We need the rating label for the front of an outdoor electrical box. It carries the ratings, the wiring warnings and the serial number: twelve lines at 5 mm pitch, the longest with 50 characters about 2.4 mm apart. It goes on a flat, powder-coated aluminium cover, 343 mm wide and 756 mm high, with its middle 541 mm above the cover's lower edge. The flat face is 337 mm wide between the side bends. The cover must not be pierced, because rain runs down it. The label sees sun, rain and -30 to 40 °C, and carries no load. We build 3,000 boxes a year with one label each.

Twelve lines at 5 mm fill 60 mm, and 50 characters fill about 120 mm. A plate of 150 x 80 mm leaves margins of 15 mm at the sides and 10 mm above and below, and lies well inside the flat of the cover.

A riveted metal plate would need holes in a face that must keep rain out, so I use self-adhesive polyester. At 0.25 mm thick it lies flat on the powder coat. The shape is a plain rectangle with 0.5 mm corner radii, which a steel-rule die cuts in one stroke. Such a die is cheap enough for 3,000 a year.

The model, in CadQuery:

```python
"""Nameplate."""

import cadquery as cq

NAMEPLATE_W = 150
NAMEPLATE_H = 80
NAMEPLATE_R = 0.5
NAMEPLATE_T = 0.25

result = (
    cq.Workplane("XY")
    .rect(NAMEPLATE_W, NAMEPLATE_H)
    .extrude(NAMEPLATE_T)
    .edges("|Z")
    .fillet(NAMEPLATE_R)
)
```
